This small stop ends the closing stroke of an air piston, 180 times a minute. It sits in the piston's rear face and strikes a flat aluminium cap with up to 120 N behind it.

Measured inward from that rear face, the pocket is 8 mm across for 1.0 mm, with a 0.3 mm chamfer at its mouth, then 8.9 mm across down to its floor at 2.1 mm. A closed hollow, 6 mm across, lies beyond the floor and must be able to breathe. The striking face has to stand 1 mm proud, because it sets the closed position.

It must go in by hand and stay in without glue. Greased, filtered air surrounds it. We need 4,000 a year.

Repeated blows and a snap fit both ask for an elastic material, so this is injection moulded TPU.

The plug is 8 across and 3.1 long: 2.1 in the pocket and 1 proud. A barb, 8.8 across and 1 long, sits at the inner end. It squeezes through the 8 mm mouth and opens out in the wider part of the pocket, with 0.1 of play in length and diameter.

A 3 mm hole runs right through, so the hollow behind can fill and empty whenever the piston is off the cap. In the closed position the flat cap shuts the hole; the opening air then pushes on the piston's face around the plug, and reaches the hollow as soon as the plug lifts. The ring that remains has π/4 × (8² − 3²) = 43 mm² of face, and 120 N presses it with 2.8 MPa. At the pocket's floor only the part outside the 6 mm hollow bears: π/4 × (8.8² − 6²) = 33 mm², pressed with 3.7 MPa. The mould parts and is gated at the barb, away from the striking face.

The part in FreeCAD (millimetres):

```python
"""Bumper. A ring with a barb at its hidden end.

z runs from the striking face (z = 0) into the piston, whose rear face lies at z = 1.
"""

import FreeCAD as App
import Part
from FreeCAD import Vector

BUMPER_D = 8
BUMPER_VENT = 3
BUMPER_L = 3.1
BARB_D = 8.8
BARB_W = 1


bumper = Part.makeCylinder(BUMPER_D / 2, BUMPER_L)
barb = Part.makeCylinder(BARB_D / 2, BARB_W, Vector(0, 0, BUMPER_L - BARB_W))
vent = Part.makeCylinder(BUMPER_VENT / 2, BUMPER_L + 2, Vector(0, 0, -1))

result = bumper.fuse(barb).removeSplitter().cut(vent)
Part.show(result)
```
